This small gear drives the output wheel of a servo and takes its own torque, 1.38 N m at stall and 275 rpm, from a 34-tooth wheel fixed on it. It runs on a fixed 2.5 mm hardened pin between two thrust faces 7.05 mm apart; from the lower face, the output wheel (33 teeth, module 0.5, 20 degrees, shifted by +0.14, 11 mm away) spans 0.05 to 4.55 mm and the driving wheel 4.8 to 7.0 mm. The ratio between pinion and output is 3.3, the room is greased, and production is 1,500 a year.

A ratio of 3.3 to 33 teeth gives 10 teeth. So few would be undercut at the root, so they are shifted by +0.4, which also brings the pair to 11 mm centres.

At stall about 540 N acts on a 4.5 mm face, and the flank pressure is near 2,400 MPa. Only a hard surface lasts there. The pinion is turned and hobbed from 16MnCr5, then case-hardened, which leaves the core tough.

It is 6.95 mm long, with 0.1 mm of end play. Over 2.2 mm at one end the teeth are turned down to 5.5 mm. The driving wheel is pressed on there, up to the shoulder, and the remaining teeth carry the torque without a key.

The bore is 2.52 mm, 0.02 over the pin. Between bore and tooth root 0.8 mm of steel remains.

CAD program (build123d, mm):

```python
"""Third pinion, drawn upside down: the end at z = 0 takes the driving wheel and lies 7.0 mm above the lower thrust face."""

import math
from collections import namedtuple
from build123d import *

PRESSURE_ANGLE, BACKLASH = 20, 0.025  # in modules, off each tooth: with the pins' play, 0.5 deg at the output
Gear = namedtuple("Gear", "module teeth shift addendum backlash", defaults=[1, BACKLASH])
PINION_3 = Gear(0.5, 10, 0.4)
STUB_ADDENDUM = 0.5


def pitch_r(gear):
    return gear.module * gear.teeth / 2


def tip_r(gear):
    return pitch_r(gear) + gear.module * (gear.addendum + gear.shift)


def root_r(gear):
    return pitch_r(gear) - gear.module * (1.25 - gear.shift)


def base_r(gear):
    return pitch_r(gear) * math.cos(math.radians(PRESSURE_ANGLE))


def stub_r(gear):
    return pitch_r(gear) + gear.module * STUB_ADDENDUM


DECK_Z = 23.7
HIGH_CEILING = 33.75
CENTRE_PIN_D = 2.5
PIN_PLAY = 0.02  # in the pinions, which are reamed before their thin case and not honed after it
PIN_CHAMFER = 0.15
BUSH_SEAT_DEPTH = 2
BUSH_L = 2.1
END_PLAY = 0.05
SHIM_T = 0.1
WHEEL_3_W = 2.2
PINION_1_L = 2.65
BUSH_PROUD = BUSH_L - BUSH_SEAT_DEPTH
GEAR_1_Z = DECK_Z + BUSH_PROUD + END_PLAY
GEAR_TOP = HIGH_CEILING - BUSH_PROUD - END_PLAY
SHIM_Z = GEAR_1_Z + PINION_1_L
PINION_3_L = GEAR_TOP - SHIM_Z - SHIM_T - END_PLAY
STANDING = (Align.CENTER, Align.CENTER, Align.MIN)


def polar(r, degrees):
    return (r * math.cos(math.radians(degrees)), r * math.sin(math.radians(degrees)))


def half_tooth(gear, r):
    """Half the angle that a tooth takes up at radius r, in degrees."""
    involute = lambda angle: math.tan(angle) - angle
    alpha = math.radians(PRESSURE_ANGLE)
    thickness = math.pi / 2 + 2 * gear.shift * math.tan(alpha) - gear.backlash
    return math.degrees(thickness / gear.teeth + involute(alpha) - involute(math.acos(min(base_r(gear) / r, 1))))


def gear_outline(gear):
    """Involute teeth, the first one on +X."""
    root, tip, step = root_r(gear), tip_r(gear), 360 / gear.teeth
    start = max(root, base_r(gear))
    flank = [(r, half_tooth(gear, r)) for r in (start + (tip - start) * f for f in (0, 0.15, 0.5, 1))]
    foot = flank[0][1]
    with BuildLine(mode=Mode.PRIVATE) as tooth:
        for side in (-1, 1):
            Spline([polar(r, side * a) for r, a in flank])
            if start > root:
                Line(polar(root, side * foot), polar(start, side * foot))
        CenterArc((0, 0), tip, -flank[-1][1], 2 * flank[-1][1])
        CenterArc((0, 0), root, foot, step - 2 * foot)
    with BuildSketch() as outline:
        make_face([edge.rotate(Axis.Z, k * step) for k in range(gear.teeth) for edge in tooth.edges()])
    return outline.sketch


gear = PINION_3
length = PINION_3_L
stub = WHEEL_3_W
pin_d = CENTRE_PIN_D

with BuildPart() as pinion:
    extrude(gear_outline(gear), amount=length)
    with BuildSketch(Plane.XZ):
        Polygon((stub_r(gear) - PIN_CHAMFER, 0), (2 * tip_r(gear), 0), (2 * tip_r(gear), stub), (stub_r(gear), stub), (stub_r(gear), PIN_CHAMFER), align=None)
    revolve(axis=Axis.Z, mode=Mode.SUBTRACT)
    Cylinder((pin_d + PIN_PLAY) / 2, length, align=STANDING, mode=Mode.SUBTRACT)

result = pinion.part
```
